- Drives the hollow tool flange of a robot wrist from a cross shaft.
- Datum: the point where the two axes cross at 90°.
- Mate: straight bevel gear, 26 teeth, module 3, 20° pressure angle. It makes 23 turns for every 26 of this gear.
- Shaft: 48.05 mm seat from 37.5 to 50 mm, with a key 4 mm wide that stands 1.5 mm out. The bearing's inner ring begins at 50 mm.
- A snap ring, 51.1 mm across, sits on the shaft from 35.9 to 37.5 mm.
- Housing: 76 mm bore, with a fixed floor at 32 mm.
- Peak torque 45 N m, both ways, with as little backlash as possible.
- Runs in grease. One per robot, 3,000 a year.

The ratio fixes 23 teeth, and module 3 makes the gear 73.5 mm across the tips, 1.2 mm clear of the bore all round.

At 45 N m the teeth carry 45 / 0.0324 = 1.4 kN at their mean radius. About 6 mm of face then sees roughly 220 N/mm² at the root. That suits case-hardened 16MnCr5. The blank is turned, the keyway broached and the teeth milled with a ball cutter. After hardening and grinding, the gear is lapped with its mate for quiet running and little backlash.

The full 7 mm of face would end almost on the housing's floor. I face the small end off at 32.6 mm, which leaves 0.6 mm. The front of the bore is opened to 54 mm for the snap ring. Behind, a 60 mm hub bears flat on the bearing's inner ring.

CAD program (FreeCAD, mm):

```python
"""J6 bevel gear."""

import math

import FreeCAD as App
import Part
from FreeCAD import Vector

Y = Vector(0, 1, 0)
Z = Vector(0, 0, 1)
ORIGIN = Vector(0, 0, 0)
LEAD_IN = 0.5


def polar(radius, angle):
    return radius * math.cos(math.radians(angle)), radius * math.sin(math.radians(angle))


def steps(z, *lengths):
    """Corners (diameter, z) of a stepped shaft or bore: from z, each (diameter, up to z)."""
    corners = []
    for diameter, end in lengths:
        corners, z = corners + [(diameter, z), (diameter, end)], end
    return corners


def half_section(outside, inside, edge=LEAD_IN):
    """Corners of a round piece on the XZ plane, its edges broken."""
    loop = [Vector(d / 2, z, 0) for d, z in outside + inside[::-1]]
    corners = []
    for before, p, after in zip(loop[-1:] + loop, loop, loop[1:] + loop[:1]):
        a, b = p - before, after - p
        size = min(edge, 0.4 * a.Length, 0.4 * b.Length)
        a.normalize()
        b.normalize()
        broken = a.cross(b).z > 0.95
        corners += [p - a * size, p + b * size] if broken else [p]
    return [Vector(p.x, 0, p.y) for p in corners]


def turn(corners):
    profile = Part.Face(Part.makePolygon(corners + corners[:1]))
    return Part.makeSolid(profile.revolve(ORIGIN, Z, 360).Shells[0])


def involute(module, teeth, backlash, shares):
    """One flank from root to tip: (radius, half the tooth's angle there)."""
    pitch, pressure = module * teeth / 2, math.radians(20)
    base, root, tip = pitch * math.cos(pressure), pitch - 1.25 * module, pitch + module
    half = (math.pi * module / 2 - backlash) / (2 * pitch) + math.tan(pressure) - pressure
    start = max(base, root)
    radii = [root] * (root < base) + [start + (tip - start) * t for t in shares]
    flank = []
    for r in radii:
        a = math.acos(min(1, base / r))
        flank.append((r, math.degrees(half - math.tan(a) + a)))
    return flank


KEYS = {48: (4, 2.5, 1.8)}  # DIN 6885: width, depth in shaft, in hub


def keyway(shaft, start, end):
    width, _, depth = KEYS[shaft]
    return Part.makeBox(shaft / 2 + depth, width, end - start, Vector(0, -width / 2, start))


NOSE_REAR = 26
NOSE_FLOOR = 32
J6_BEARING_X = 50
BEVEL_SEAT = 37.5
BEVEL_MODULE, BEVEL_BACKLASH, CROSS_TEETH, SPINDLE_TEETH = 3, 0.01, 26, 23  # the pair is lapped, and shimmed to 0.02 of backlash


def cone_point(teeth, mate, share, height):
    """(diameter, z) on a bevel gear whose apex is the origin: at a share of the cone distance, so many modules over the pitch cone."""
    angle = math.atan2(teeth, mate)
    return BEVEL_MODULE * share * (teeth + 2 * height * math.cos(angle)), BEVEL_MODULE * share * (mate / 2 - height * math.sin(angle))


SPINDLE_RIM = [cone_point(SPINDLE_TEETH, CROSS_TEETH, 1, height) for height in (1, -1.5)]
SPINDLE_TOE = NOSE_FLOOR + 0.6  # the gear's toe is faced off to run clear of the housing
SPINDLE_BEVEL = half_section([cone_point(SPINDLE_TEETH, CROSS_TEETH, SPINDLE_TOE / SPINDLE_RIM[0][1], 1), *SPINDLE_RIM, *steps(45, (60, J6_BEARING_X))],
                             steps(SPINDLE_TOE, (54, BEVEL_SEAT), (48, J6_BEARING_X)))


def bevel_gap(teeth, mate):
    """Corners of the gap on +x of a straight bevel gear, on its back cone; the flanks run from them to the apex."""
    angle = math.atan2(teeth, mate)
    virtual = teeth / math.cos(angle)
    flank = [polar(r, 180 / virtual - a) for r, a in involute(BEVEL_MODULE, virtual, BEVEL_BACKLASH, [1.04 * (k / 12) ** 1.3 for k in range(13)])]
    flank.append((flank[-1][0] + 1, flank[-1][1] + 0.6))
    heel, outward = Vector(teeth, 0, mate) * (BEVEL_MODULE / 2), Vector(math.cos(angle), 0, -math.sin(angle))
    return [heel + outward * (u - BEVEL_MODULE * virtual / 2) + Y * v for u, v in [(u, -v) for u, v in flank[::-1]] + flank]


def mill_bevel(blank, teeth, mate):
    corners = bevel_gap(teeth, mate)
    corners.append(corners[0])
    gap = Part.makeLoft([Part.makePolygon([p * share for p in corners]) for share in (0.75, 1.05)], True, True)
    return blank.cut([gap.rotated(ORIGIN, Z, 360 * k / teeth) for k in range(teeth)])


gear = turn(SPINDLE_BEVEL)
gear = mill_bevel(gear, SPINDLE_TEETH, CROSS_TEETH)
gear = gear.cut(keyway(48, NOSE_REAR, J6_BEARING_X))

result = gear
Part.show(result)
```
